A 20 t rail cart (40 a year) needs a structural plate to tie its frame together on top and carry a screwed-on deck. From the cart's centre, x along and y across: end plates stand at x ±1,250, side plates at y ±820, cross beams at ±300, bulkheads at ±905 to 920, and girder webs, which run only from bulkhead to bulkhead, at y ±608 to 620. All are welded to this plate. A battery tray of 422 × 960 mm is lifted out through the middle, below a 596 × 1,276 mm hatch that needs a ledge. At the −x end, fitters reach the drive between beam and bulkhead, and screws at −1,085/±610, from above. At the +x end they lay the charging leads between bulkhead and end plate, from above too. The 20 mm deck is held by M12 screws at x 0, ±540 and ±1,080, y ±770, the hatch at ±275/±450. Load-locating pins draw down on M16 screws at ±850/±700. Hoist rings, M24, go in at ±1,215/±785, over 20 mm thick blocks.

The frame wants one continuous sheet on top, yet nearly everything below must be reached through it. I take a 15 mm S355 plate of 2,500 × 1,640 mm, laser-cut, and leave steel only where something stands beneath.

Five windows do this. The middle one, 500 × 1,180 mm, passes the tray and leaves a ledge of 48 mm each side for the hatch. Two of 490 × 1,080 mm lie between beams and bulkheads, and two of 230 × 1,400 mm near the ends. At the −x end they give access to drive and screws; at the other, the one near the end gives access to the charging leads, and the inner one saves weight. Between them, strips 110 and 120 mm wide run over the cross beams and bulkheads. Corners have a 40 mm radius, to keep stress from gathering there.

At 15 mm the plate gives M12 screws 1.25 diameters of thread, so deck and hatch need no nuts. The M24 holes are tapped through plate and block together, 35 mm deep, after welding.

CAD program (FreeCAD, mm):

```python
"""Top plate."""

import FreeCAD as App
import Part
from FreeCAD import Vector

AXLE_X = 1085
BODY_X = 1265
BODY_Y = 830
SIDE_T = 10
END_T = 15
INNER_X, INNER_Y = BODY_X - END_T, BODY_Y - SIDE_T
TOP_T = 15
WINDOW_R = 40
BATTERY_WINDOW, BAY_WINDOW, BAY_X, BOGIE_WINDOW = (500, 1180), (490, 1080), 605, (230, 1400)
HOIST_THREAD = 24
HOIST_BLOCK = 70
HOIST_POINTS = [(e * (INNER_X - HOIST_BLOCK / 2), s * (INNER_Y - HOIST_BLOCK / 2)) for e in (-1, 1) for s in (-1, 1)]
DECK_SCREWS = [(x, y) for x in (-1080, -540, 0, 540, 1080) for y in (-770, 770)]
HATCH_SCREWS = [(x, y) for x in (-275, 275) for y in (-450, 450)]
PINS = [(x, y) for x in (-850, 850) for y in (-700, 700)]


def holes(points, d):
    """Cylinders to cut from the plate."""
    return [Part.makeCylinder(d / 2, TOP_T, Vector(x, y, 0)) for x, y in points]


def window(size, x):
    """Block with rounded corners to cut from the plate, centred at x."""
    length, width = size
    block = Part.makeBox(length, width, TOP_T, Vector(x - length / 2, -width / 2, 0))
    return block.makeFillet(WINDOW_R, [e for e in block.Edges if e.BoundBox.ZLength > TOP_T / 2])


plate = Part.makeBox(2 * INNER_X, 2 * INNER_Y, TOP_T, Vector(-INNER_X, -INNER_Y, 0))
cuts = [window(BATTERY_WINDOW, 0)]
cuts += [window(BAY_WINDOW, x) for x in (-BAY_X, BAY_X)]
cuts += [window(BOGIE_WINDOW, x) for x in (-AXLE_X, AXLE_X)]
cuts += holes(DECK_SCREWS + HATCH_SCREWS, 12) + holes(PINS, 16)
cuts += holes(HOIST_POINTS, HOIST_THREAD)  # tapped in one with the hoist blocks

result = plate.cut(cuts)
Part.show(result)
```
